Could you design the plate that carries a drone motor in its housing? Everything is centred on the motor's axis.

The motor's base is 48 mm across and stands on your plate, held by four M4 screws from below on a 40 mm circle, at 0, 90, 180 and 270°. The housing offers four M3 threads at radius 49, at 45° to those. The lower bearing, 28 mm outside, sits in the base just above the plate and must not be able to fall out. A 19 mm washer turns with the shaft and hangs down through the plate's level.

The rotor is 88.5 mm across, above the plate, and the M3 screws must come out with it in place. Cooling air rises from below into the motor. Load is 60 N upward and 2.2 N m of torque, with vibration and damp. 1,200 a year.

All interfaces lie in one plane, so a flat laser-cut plate is enough: 3 mm 6061-T6, tumbled and anodised.

The middle is a 54 mm disc that supports the whole 48 mm base. Four arms, 11 mm wide, reach the screws at radius 49. Between them the plate is open, so air can rise to the windings; a full disc would block it. The screws lie outside the rotor's 44.25 mm radius, so a key reaches them from above.

The central hole is 25 mm. It passes the 19 mm turning washer with 3 mm all round, and it is smaller than the 28 mm bearing, so the plate keeps the bearing in without a retaining ring.

Each arm carries 15 N. Where the arm narrows to its 11 mm, 17 mm from the screw, that is 255 N mm on 16.5 mm³, or 15 MPa. The arms meet the disc with 8 mm radii, since vibration would start cracks in sharp corners.

The model, in CadQuery:

```python
"""Motor plate. Its middle hole is smaller than the lower bearing, and keeps it in the base."""

import math
import cadquery as cq

M3_CLEAR = 3.4
M4_CLEAR = 4.5
POST_R = 49
PLATE_T, PLATE_R, PLATE_ARM, PLATE_HOLE = 3, 27, 11, 25
MOTOR_PCD = 40


def polar(r, bearing):
    a = math.radians(bearing)
    return (r * math.cos(a), r * math.sin(a))


def circle_of(r, count, start=0):
    return [polar(r, start + 360 * k / count) for k in range(count)]


POST_HOLES = circle_of(POST_R, 4, 45)
MOTOR_HOLES = circle_of(MOTOR_PCD / 2, 4)


def in_corner(edge):
    """Whether an upright edge is where an arm meets the round middle."""
    c = edge.Center()
    return abs(math.hypot(c.x, c.y) - PLATE_R) < 0.01 and min(abs(c.x), abs(c.y)) > 1


plate = cq.Workplane("XY").circle(PLATE_R).extrude(PLATE_T)
for turn in (45, 135):
    arm = cq.Workplane("XY").slot2D(2 * POST_R + PLATE_ARM, PLATE_ARM, turn).extrude(PLATE_T)
    plate = plate.union(arm)

plate = plate.edges("|Z").filter(in_corner).fillet(8)

plate = (
    plate.faces(">Z").workplane(origin=(0, 0, PLATE_T))
    .hole(PLATE_HOLE)
    .pushPoints(MOTOR_HOLES).hole(M4_CLEAR)
    .pushPoints(POST_HOLES).hole(M3_CLEAR)
)

result = plate
```
